Where the front panel of a robot's body frame meets a side panel at a right angle, a piece inside the corner ties them together. Taking the inside corner at the piece's mid-height as zero, the front panel has three holes 7 mm from the side panel, at heights of -18, 0 and 18 mm, for M3 screws that reach 6 mm in; the side panel has two, 7 mm from the front panel at ±26 mm, whose M3 screws also reach 6 mm in. A hard step can push 1.5 kN along the corner, a battery starts 31 mm behind the front panel, and the frames of 100 robots a year need two each.

Five screws from two directions need one solid piece with threads in two faces, so this is a plain bar, 14 x 12 mm and 64 mm long, milled from 6061. It leaves 19 mm to the battery.

The two sets of screws would cross inside the bar if they shared a height. Set 8 mm apart along it, they pass each other, and the length leaves 4.5 mm beyond the last thread. The three front threads go right through the 12 mm; the two side ones are blind.

The side screws are the fewest. If they took the whole 1.5 kN in shear, each would see 750 N / 5 mm² = 150 MPa, which an M3 bears easily. The holes are symmetric about mid-height, so the same bar turned over fits the other corner.

The model, in FreeCAD:

```python
"""Corner bar. The inside corner at its mid-height lies at x = 104, y = -86, z = 0; the side panel is toward +x, the front panel toward -y, and z is up."""

import FreeCAD as App
import Part
from FreeCAD import Vector

TRUSS_X = (104, 112)
TRUSS_HALF = 86
X = Vector(1, 0, 0)
Y = Vector(0, 1, 0)

d = 3
pitch = 0.5

part = Part.makeBox(14, 12, 64, Vector(TRUSS_X[0] - 14, -TRUSS_HALF, -32))

# Front screws: tapped through the bar
for z in (-18, 0, 18):
    part = part.cut(Part.makeCylinder(d / 2, 12, Vector(TRUSS_X[0] - 7, -TRUSS_HALF, z), Y))

# Side screws: blind threads, each with a tap drill end below
length = 10
grip = 4
depth = length + 2 * pitch - grip
for z in (-26, 26):
    start = Vector(TRUSS_X[0], 7 - TRUSS_HALF, z)
    part = part.cut(Part.makeCylinder(d / 2, depth, start, -X))
    part = part.cut(Part.makeCylinder((d - pitch) / 2, 2 * pitch, start - X * depth, -X))

result = part
Part.show(result)
```
